Two long screws clamp an ion source to its socket. Operators turn them from the front by hand, with the source cold. Design the grip for the end of each screw; 300 a year.

Heights are from the source's front plate, with the screw tight.

- The screw's end is 10-32, threaded over its last 12.5 mm; its tip is at 11.7 mm. A flat, 0.7 mm deep and 4 mm long, is centred at 4.5 mm.
- Tightening to 330 N takes about 0.32 N m. The grip must turn the screw both ways without coming loose.
- It must not touch the front plate, or it would take the clamp load.
- If a screw sticks, a common tool must be able to help.
- Room: 24 mm across, 20 mm high.
- High vacuum and several hundred degrees in use: no polymers, no trapped air.

A plain cylinder, 12.7 mm across and 12.7 mm high, turned from 304 bar, is enough. Two fingertips must each push with 0.32 N m / 12.7 mm = 25 N, so the rim has a diamond knurl, 0.2 mm deep.

The 10-32 thread goes right through, which traps no air and lets the knob be set at the right height on the screw. Its underside then stands 0.5 mm off the front plate.

A thread alone would unscrew when the operator loosens the clamp. A radial 6-32 hole, 4 mm above the underside, therefore takes a set screw that presses on the screw's flat.

For a screw that sticks, a slot 1.5 mm wide and 1.5 mm deep crosses the top and takes a screwdriver. The screw's tip ends level with the slot's floor, so it doesn't block the blade.

The model, in build123d:

```python
"""Knob. Screwed onto the clamping screw's end; the set screw locks it on the flat there.
Heights are from the knob's underside, which is 0.5 mm above the front plate with the clamping screw tight."""

from collections import namedtuple
from math import cos, pi, radians, sin
from build123d import *

Thread = namedtuple("Thread", "name d pitch drill clear")
NO6 = Thread("6-32", 3.51, 0.794, 2.7, 3.8)
NO10 = Thread("10-32", 4.83, 0.794, 4.05, 5.3)
EDGE = 0.4  # broken edges
LEAD_IN = 0.6  # chamfer at the top of the 10-32 thread, and plain band at each end of the knurl
KNURL_PITCH, KNURL_ROW, KNURL_DEPTH = 1.1, 0.8, 0.2
KNOB_D = 12.7
KNOB_H = 12.7
SLOT_W = 1.5
SLOT_DEPTH = 1.5
SET_SCREW_Z = 4
UP = (Align.CENTER, Align.CENTER, Align.MIN)


def spots(r, *angles):
    return [(r * cos(radians(a)), r * sin(radians(a))) for a in angles]


def disc(d, z0, z1, at=((0, 0),), mode=Mode.ADD):
    with Locations(*[(x, y, z0) for x, y in at]):
        Cylinder(d / 2, z1 - z0, align=UP, mode=mode)


def holes(d, z0, z1, at=((0, 0),)):
    disc(d, z0, z1, at, Mode.SUBTRACT)


def knurl(d, z0, z1):
    """Diamond knurl: staggered rows of pyramids whose tips lie on the diameter."""
    teeth, rows, floor = round(pi * d / KNURL_PITCH), round((z1 - z0) / KNURL_ROW), d / 2 - KNURL_DEPTH
    rise = (z1 - z0) / rows
    with BuildPart() as tooth:
        with BuildSketch(Plane.YZ.offset(floor - KNURL_DEPTH / 5)):
            Polygon(*[(0.45 * KNURL_PITCH * x, 0.9 * rise * y) for x, y in spots(1, 0, 90, 180, 270)], align=None)
        loft([tooth.pending_faces[0], Vertex(d / 2, 0, 0)])
    holes(d, z0, z1)
    disc(2 * floor, z0, z1)
    with Locations(*[Pos(0, 0, z0 + row * rise) * Rot(0, 0, 360 * (k + row / 2) / teeth) for row in range(1, rows) for k in range(teeth)]):
        add(tooth.part)


def bevel(size, *circles):
    """Chamfers the round edges about the axis that are given as (diameter, height)."""
    chamfer([e for e in edges().filter_by(GeomType.CIRCLE) for d, z in circles
             if abs(e.radius - d / 2) < 0.001 and (e.arc_center - Vector(0, 0, z)).length < 0.001], size)


with BuildPart() as knob:
    disc(KNOB_D, 0, KNOB_H)
    bevel(EDGE, (KNOB_D, 0), (KNOB_D, KNOB_H))
    knurl(KNOB_D, LEAD_IN, KNOB_H - LEAD_IN)
    holes(NO10.d, 0, KNOB_H)
    bevel(LEAD_IN, (NO10.d, KNOB_H))
    with Locations((0, 0, KNOB_H)):
        Box(KNOB_D, SLOT_W, 2 * SLOT_DEPTH, mode=Mode.SUBTRACT)
    with Locations(Plane.XZ.shift_origin((0, 0, SET_SCREW_Z))):
        Cylinder(NO6.d / 2, KNOB_D, align=UP, mode=Mode.SUBTRACT)

result = knob.part
```
